- Palm side of a toy robot's closed left fist. It must read as four curled fingers and a thumb, with the forefinger's curl visibly open.
- Datum: the plane where palm and back of the fist meet, and x along the forearm.
- Forearm: its front wall, between about x 33 and 36 mm, has an oval opening of 26.2 x 14.2 mm, centred on the plane. The fist must neither pull out nor turn in it. The forearm closes round it in two halves.
- Back of the fist: its edge starts at x 36.5, is 40 mm wide at x 40.5 (18.5 mm of it on the thumb's side of the opening's middle) and 46 mm at x 73 (24 mm of it on that side), and rounds off to its end at x 85. At the thumb, x 49, it bulges to 25.5 mm from the middle. Two 5.4 mm bosses with 2.1 mm pilots stand at x 45, 11 mm to one side and 9 mm to the other (the thumb's), ending 1.5 mm short of the plane. They take 2.6 x 8 mm tapping screws, with the heads in the palm.
- Load: 20 g hung on the hand, and knocks in play.
- Indoors; 60,000 a year.

The look drives the shape; 20 g is only 0.2 N. So this is a 2 mm ABS shell, injection moulded with its finger relief, needing no painting or loose fingers.

The fingers are four round ridges of 6.6 mm radius, curling from the knuckles back to the palm, with the thumb as two domes beside them. All rise from the parting with draft and leave the mould in one direction.

The open curl of the forefinger would normally call for a side slide. Here it runs out to the parting and narrows with depth, and its outer mouth flares by 30°, so the two mould halves form it. The forefinger's side is about 4 mm thick there, twice the rest, and may show a slight sink mark.

The wrist is half of a 26 × 14 mm oval, which cannot turn in the forearm's opening. Behind the wall it widens to 31 × 19 mm over 2 mm of length, so it cannot pull out. Two screw wells reach 2.5 mm past the parting and centre on the back's bosses.

The part in CadQuery (millimetres):

```python
"""Fist palm."""

import math
import cadquery as cq

WALL = 2.0
DRAFT, LEAST = 1.5, 0.6  # on skins; on ribs, bosses and edges
SEAT = 0.1  # round a piece that is trapped or cemented
FAR = 70  # beyond any shell
SCREW_D = 2.6
BOSS_D = 5.4
WELL_D, WELL_WALL, WELL_FLOOR, WELL_COLLAR = 5.5, 1.2, 1.6, 1
FIST = dict(rows=[(36.5, -17.5, 20.5, 25, 11, 2.8), (47, -20, 22.3, 25, 14, 2.8), (60, -21.5, 22.2, 19, 14.5, 2.6), (73, -23.8, 21.8, 10, 13, 2.5), (85, -24.8, 20.6, 5.5, 8, 2.4)],
            start=(4, 3), end=(13, 2.9))
WRIST = (13, 7)
WRIST_FLANGE = 2.5
FIST_FINGERS, FIST_FINGER_R, FIST_CURL = [(-16.6, 53.5, 84, 27.3), (-5.6, 52.5, 85.6, 28.8), (5, 52.5, 84.8, 28.3), (15, 53, 82.3, 26)], 6.6, 2.9  # middle, from, to, depth; fullness
THUMB = [dict(at=(49, -19.2), radii=(7.4, 6.5), base=9, top=17), dict(at=(49, -18.3), radii=(6.8, 6.2), base=18.5, top=26)]
FIST_HOLLOW, FIST_HOLLOW_Y, FIST_HOLLOW_FLARE = [(59, 4), (59.6, -12.5, 3), (68.6, -10, 6), (71, 4)], -19, 30  # in the curl of the forefinger, from the side
FIST_SCREWS = [(45, 11, 1.5), (45, -9, 1.5)]


def sin(degrees):
    return math.sin(math.radians(degrees))


def cos(degrees):
    return math.cos(math.radians(degrees))


def tan(degrees):
    return math.tan(math.radians(degrees))


def evenly(fine, gaps, count):
    """Points that part the run of the fine ones into equal steps, and the length of that run."""
    run = [0]
    for gap in gaps:
        run.append(run[-1] + gap)
    points = []
    for k in range(count):
        along = run[-1] * k / count
        i = sum(r <= along for r in run) - 1
        share = (along - run[i]) / (run[i + 1] - run[i])
        points.append(tuple(a + (b - a) * share for a, b in zip(fine[i], fine[i + 1])))
    return [*points, fine[-1]], run[-1]


def section(s, a0, a1, depth, fullness, tilt, base):
    """Half of a rounded section at Y = s, from the parting to its crown. Its sides lean in by the draft, and it tilts along Y for the draft of the ends."""
    middle, half, high = (a0 + a1) / 2, (a1 - a0) / 2, depth - base
    lean = min(sin(DRAFT) * abs(high), 0.6 * half)
    fine = []
    for k in range(161):
        turn = 90 - 90 * cos(k * 180 / 160)
        rise = abs(sin(turn)) ** (2 / fullness) if 0 < k < 160 else 0
        fine.append((middle + (half - lean * rise) * math.copysign(abs(cos(turn)) ** (2 / fullness), cos(turn)), s + tilt * abs(high) * rise, base + high * rise))
    points, length = evenly(fine, [math.dist(a, b) for a, b in zip(fine, fine[1:])], 12)
    points = [cq.Vector(*p) for p in points]
    ways = [cq.Vector(-lean, way * tilt * abs(high), way * high).normalized() * (length / 12) for way in (1, -1)]
    curve = cq.Edge.makeSpline(points, tangents=ways, parameters=[float(k) for k in range(13)], scale=False)
    return cq.Wire.assembleEdges([curve, cq.Edge.makeLine(points[-1], points[0])])


def between(rows, s):
    """The row at s, on smooth curves through the given ones that never overshoot them."""
    rates = [[(v - u) / (b[0] - a[0]) for u, v in zip(a, b)] for a, b in zip(rows, rows[1:])]
    slopes = [rates[0], *([2 * p * q / (p + q) if p * q > 0 else 0 for p, q in zip(a, b)] for a, b in zip(rates, rates[1:])), rates[-1]]
    k = min(max(sum(r[0] <= s for r in rows) - 1, 0), len(rows) - 2)
    h = rows[k + 1][0] - rows[k][0]
    t = (s - rows[k][0]) / h
    return [(1 + 2 * t) * (1 - t) ** 2 * a + t * (1 - t) ** 2 * h * p + t * t * (3 - 2 * t) * b + t * t * (t - 1) * h * q
            for a, b, p, q in zip(rows[k], rows[k + 1], slopes[k], slopes[k + 1])]


def body(inset, rows, start=None, end=None, count=24):
    """The half of a smooth body below the parting, lofted along Y. With an inset it lies that far inside the skin, and runs past the parting and past open ends."""
    rows = [(s, a0, a1, below, fullness) for s, a0, a1, below, _, fullness in rows]
    first, last = rows[0][0] + (inset if start else -inset / 2), rows[-1][0] - (inset if end else -inset / 2)
    fine = []
    for k in range(301):
        s = first + (last - first) * (1 - cos(k * 180 / 300)) / 2
        (_, a0, a1, high, fullness), ahead = between(rows, s), between(rows, s + 0.1)
        steep = [math.hypot(1, (b - a) / 0.1) for a, b in zip((a0, a1, high), ahead[1:])]
        a0, a1, high, share = a0 + inset * steep[0], a1 - inset * steep[1], high - inset * steep[2], 1
        for how, gone in ((start, s - first), (end, last - s)):
            if how:
                depth = max(how[0] - inset, 1.5)
                if gone < depth:
                    round_part = (1 - (1 - max(gone, 0) / depth) ** how[1]) ** (1 / how[1])
                    share *= 0.15 + 0.85 * round_part
        middle = (a0 + a1) / 2
        fine.append((s, middle + (a0 - middle) * share, middle + (a1 - middle) * share, high * share, fullness))
    gaps = [math.hypot(b[0] - a[0], max(abs(v - u) for u, v in zip(a[1:4], b[1:4]))) for a, b in zip(fine, fine[1:])]
    wires = []
    for k, (s, a0, a1, high, fullness) in enumerate(evenly(fine, gaps, count - 1)[0]):
        wires.append(section(s, a0, a1, -high, fullness, sin(DRAFT) * (1 - 2 * k / (count - 1)) * 0.8, inset / 4))
    return cq.Solid.makeLoft(wires)


def lengthwise(inset, rows, **ends):
    """The same, lofted along X."""
    turned = body(inset, [(s, -a1, -a0, *rest) for s, a0, a1, *rest in rows], **ends)
    return turned.moved(cq.Location(cq.Vector(0, 0, 0), cq.Vector(0, 0, 1), -90))


def outline(points, z=0.0):
    """A closed outline through (x, y) points; a point with a third number has its corner rounded by that radius."""
    path = []
    for before, (x, y, *radius), after in zip([points[-1], *points], points, [*points[1:], points[0]]):
        corner = cq.Vector(x, y, z)
        if not radius:
            path.append([corner])
            continue
        a, b = ((cq.Vector(p[0], p[1], z) - corner).normalized() for p in (before, after))
        half = a.getAngle(b) / 2
        back = radius[0] / math.tan(half)
        path.append([corner + a * back, corner + (a + b).normalized() * (radius[0] * (1 / math.sin(half) - 1)), corner + b * back])
    edges = []
    for here, following in zip(path, [*path[1:], path[0]]):
        if len(here) > 1:
            edges.append(cq.Edge.makeThreePointArc(*here))
        edges.append(cq.Edge.makeLine(here[-1], following[0]))
    return cq.Wire.assembleEdges(edges)


def grown(points, by):
    """The same outline, counterclockwise and convex, further out all round."""
    out = []
    for a, p, b in zip([points[-1], *points], points, [*points[1:], points[0]]):
        u, v = (cq.Vector(q[1] - r[1], r[0] - q[0], 0).normalized() for q, r in ((p, a), (b, p)))
        shift = (u + v) * (by / (1 + u.dot(v)))
        out.append((p[0] + shift.x, p[1] + shift.y, *(r + by for r in p[2:])))
    return out


def prism(points, z0, z1, draft=0.0):
    """The outline at z0, drawn to z1; with draft it narrows on the way."""
    if draft:
        return cq.Solid.makeLoft([outline(points, z0), outline(grown(points, -abs(z1 - z0) * tan(draft)), z1)], True)
    return cq.Solid.extrudeLinear(outline(points, z0), [], cq.Vector(0, 0, z1 - z0))


def mound(inset, at, radii, base, top):
    """An oval swelling that rises from the parting with draft to its base, and is domed from there to its top."""
    a, b = radii[0] - inset, radii[1] - inset
    foot, flare = -inset / 4, 1 + 2 * base * tan(DRAFT) / a
    round_one = (
        cq.Workplane(cq.Plane(origin=(0, 0, 0), xDir=(1, 0, 0), normal=(0, 1, 0)))
        .moveTo(0, base)
        .ellipseArc(a, top - inset - base, 0, 90, sense=1, startAtCurrent=False)
        .lineTo(0, foot)
        .lineTo(a * flare, foot)
        .close()
        .revolve(360, (0, 0, 0), (0, -1, 0), clean=False)
        .solids()
    )
    oval = cq.Matrix([[1, 0, 0, 0], [0, b / a, 0, 0], [0, 0, 1, 0], [0, 0, 0, 1]])
    return round_one.val().transformGeometry(oval).moved(cq.Location(cq.Vector(*at, 0)))


def screw_post(x, y, level, z1):
    """The well round a screw, from its tip past the parting down to z1."""
    radius, tip = WELL_D / 2 + WELL_WALL, level + WELL_COLLAR
    plane = cq.Plane(origin=(x, y, tip), xDir=(cos(37), sin(37), 0), normal=(0, 0, -1))
    return cq.Solid.makeCone(radius, radius + (tip - z1) * tan(LEAST), tip - z1).moved(cq.Location(plane))


def screw_hole(x, y, level):
    floor, bore, collar = WELL_FLOOR, SCREW_D / 2 + 0.15, BOSS_D / 2 + SEAT
    profile = [(0, 2), (collar, 2), (collar, 0), (bore, 0), (bore, -floor), (WELL_D / 2, -floor), (WELL_D / 2 + FAR * sin(LEAST), -FAR), (0, -FAR)]
    return (
        cq.Workplane("XZ")
        .polyline(profile)
        .close()
        .revolve(360, (0, 0, 0), (0, 1, 0))
        .rotate((0, 0, 0), (0, 0, 1), 53)
        .translate((x, y, level))
    )


def wrist(x0, x1, grow=0.0):
    wide, deep = (size + grow for size in WRIST)
    return lengthwise(0, [(x, -wide, wide, deep, deep, 2) for x in (x0, x1)], count=2)


def curled_finger(inset, middle, start, end, depth):
    """Round in section, and curled from its knuckle at the parting back to the palm."""
    radius, rows = FIST_FINGER_R - inset, []
    for turn in range(-75, 76, 15):
        back = FIST_FINGER_R - radius * cos(turn)
        rows.append((middle + radius * sin(turn), start + back, end - back, depth - back, 0, FIST_CURL))
    return body(0, rows, count=11).moved(cq.Location(cq.Vector(0, 0, inset / 4)))


def fist_skin(inset=0.0):
    parts = [mound(inset, **joint) for joint in (THUMB[-1:] if inset else THUMB)]
    parts += [curled_finger(inset, *finger) for finger in FIST_FINGERS]
    if inset:
        parts.append(wrist(29, 44, -inset).moved(cq.Location(cq.Vector(0, 0, inset / 4))))
    else:
        parts += [wrist(31, 42), wrist(30.6, 32.6, WRIST_FLANGE)]
    skin = cq.Workplane(obj=lengthwise(inset, **FIST))
    for part in parts:
        skin = skin.union(part)
    return skin


def fist_notch():
    return (
        cq.Workplane(obj=prism(FIST_HOLLOW, 0, 7, -FIST_HOLLOW_FLARE))
        .union(prism(FIST_HOLLOW, 0, -4))
        .rotate((0, 0, 0), (1, 0, 0), 90)
        .translate((0, FIST_HOLLOW_Y, 0))
        .cut(cq.Workplane("XY", origin=(0, 0, 0.5)).box(2 * FAR, 2 * FAR, FAR, centered=(False, True, False)))
    )


x0, x1 = FIST_HOLLOW[0][0] - 3, FIST_HOLLOW[-1][0] + 4
lip = prism([(x0, -FAR), (x1, -FAR), (x1, FIST_HOLLOW_Y), (x0, FIST_HOLLOW_Y)], 1, -FAR, -LEAST)

cavity = fist_skin(WALL).cut(lip)
for screw in FIST_SCREWS:
    cavity = cavity.cut(screw_post(*screw, -FAR))

half = fist_skin().cut(cavity).cut(fist_notch())
for screw in FIST_SCREWS:
    half = half.union(screw_post(*screw, 0))
for screw in FIST_SCREWS:
    half = half.cut(screw_hole(*screw))

result = half
```
